Two of these form the fork by which a simulator's cabin is guided from an arm above it. Datum: the centre of the ball joint between them.

An M16 bolt passes through both ears and the ball. The ball is 28 mm wide, with a 3 mm shim pack on each side, so each inner face stands 17 mm from the centre. Below lies the roof frame's central tube, 60 wide and 30 high with 6 mm corner radii; its top is 75 mm under the ball. The arm's eye plate, 12 mm thick with a 27 mm rim radius, tilts up to 22° inside the fork.

The arm pushes with up to 1.8 kN along the tube and 1.1 kN across it. Twelve a year, painted, indoors.

The tilted eye sets the first limit. Its rim comes to 27 × sin 22° + 6 × cos 22° = 15.7 mm from the middle, so just 1.3 mm remains to the ear and nothing may be added on the inside. Outside, the tube's flat top ends 24 mm from the middle. A 6 mm plate ends at 23 mm and stands wholly on the flat.

The load across the tube is the hard one: 1.1 kN × 75 mm = 82 N m, shared by two ears. With a foot 90 mm long each sees 76 MPa in S235, even without help from the bolt. From the foot the sides taper to a rounded head, 50 mm wide at the hole, which leaves almost 12 mm of metal above the 16.5 mm hole.

It is a flat outline with one hole, so it is laser cut and welded down.

The model, in build123d:

```python
"""Arm ear, drawn flat: x runs along the tube, y up and z along the bolt.

The origin is the hole's centre in the plate's middle plane, 20 mm along the bolt from the ball's centre.
"""

from collections import namedtuple
from build123d import *

Section = namedtuple("Section", "w h wall r")  # a tube's width, height, wall and corner radius
T60X30 = Section(60, 30, 3, 6)
SPINE_Z = -90
EAR_T = 6
EAR_R = 20


def rounded_outline(corners):
    """A face through corners (u, v, radius)."""
    with BuildSketch() as outline:
        Polygon(*[c[:2] for c in corners], align=None)
        for u, v, radius in corners:
            if radius:
                fillet(outline.vertices().sort_by_distance((u, v, 0))[0], radius)
    face = outline.face()
    return face if face.normal_at().Z > 0 else -face


def plate(corners, thickness, holes=()):
    """A flat piece about its middle plane, with holes (u, v, d)."""
    with BuildPart() as part:
        with BuildSketch():
            add(rounded_outline(corners))
            for u, v, d in holes:
                with Locations((u, v)):
                    Circle(d / 2, mode=Mode.SUBTRACT)
        extrude(amount=thickness / 2, both=True)
    return part.part


eyes = (0,)
foot = 90
reach = -SPINE_Z - T60X30.h / 2

half = max(eyes) + EAR_R

result = plate([(-foot / 2, -reach, 0), (foot / 2, -reach, 0), (half, EAR_R, EAR_R - 1), (-half, EAR_R, EAR_R - 1)], EAR_T, [(u, 0, 16.5) for u in eyes])
```
